A return spring pushes on a piston, and must stay caged when the cylinder's end is removed. Your part passes the force to the piston and catches on a screw when the piston is gone. Distances are from its seat on the piston, toward the cylinder's end.

The seat is 40.4 mm across, with a rim 1.5 mm deep. The spring is 39.5 mm outside and 32.5 mm inside, and pushes 206 to 340 N. The screw lies on the axis: an M6 thread, a thinner shank, and a head 10 mm across whose catching face is 30.0 mm from the seat. With the piston home, the part must not touch the head.

The piston then moves 30.5 mm toward the end, where a post 11 mm across stands 63.5 mm from the seat's first position. Damp air reaches it. Please plan for 12,000 a year.

A flange to carry the spring, and a deep pocket for the screw's head to travel in, add up to a top-hat shape. It is blanked and drawn from 1.2 mm DC01 strip, which draws well, and zinc plated.

The 40 mm flange drops into the piston's seat and carries the spring's full wire. The body is 29 mm across, inside the spring's 32.5.

Height is set from both sides. At 32 mm, the inside of the closed end is 30.8 mm from the seat, 0.76 mm clear of the head, so all the spring's force reaches the piston. At the end of the stroke the cup is still about 1 mm short of the post.

The hole is 7 mm. It passes the M6 thread, and the 10 mm head catches 1.5 mm all round.

The model, in CadQuery:

```python
"""Spring cup."""

import cadquery as cq

CUP_D, CUP_FLANGE_D, CUP_HEIGHT, CUP_SHEET, CUP_NOSE_R, CUP_ROOT_R, CUP_HOLE = 29, 40, 32, 1.2, 4, 1.5, 7

outer_r = CUP_D / 2
inner_r = outer_r - CUP_SHEET
outer_nose_r = CUP_NOSE_R + CUP_SHEET
inner_root_r = CUP_ROOT_R + CUP_SHEET
inner_height = CUP_HEIGHT - CUP_SHEET

shell = (
    cq.Workplane("XZ")
    .moveTo(CUP_FLANGE_D / 2, 0)
    .lineTo(CUP_FLANGE_D / 2, CUP_SHEET)
    .lineTo(outer_r + CUP_ROOT_R, CUP_SHEET)
    .tangentArcPoint((outer_r, CUP_SHEET + CUP_ROOT_R), relative=False)
    .lineTo(outer_r, CUP_HEIGHT - outer_nose_r)
    .tangentArcPoint((outer_r - outer_nose_r, CUP_HEIGHT), relative=False)
    .lineTo(0, CUP_HEIGHT)
    # The face that the punch forms, from the axis to the root of the flange
    .lineTo(0, inner_height)
    .lineTo(inner_r - CUP_NOSE_R, inner_height)
    .tangentArcPoint((inner_r, inner_height - CUP_NOSE_R), relative=False)
    .lineTo(inner_r, inner_root_r)
    .tangentArcPoint((inner_r + inner_root_r, 0), relative=False)
    .close()
    .revolve(360, (0, 0), (0, 1))
)
cup = shell.faces(">Z").workplane(origin=(0, 0, CUP_HEIGHT)).hole(CUP_HOLE)

result = cup
```
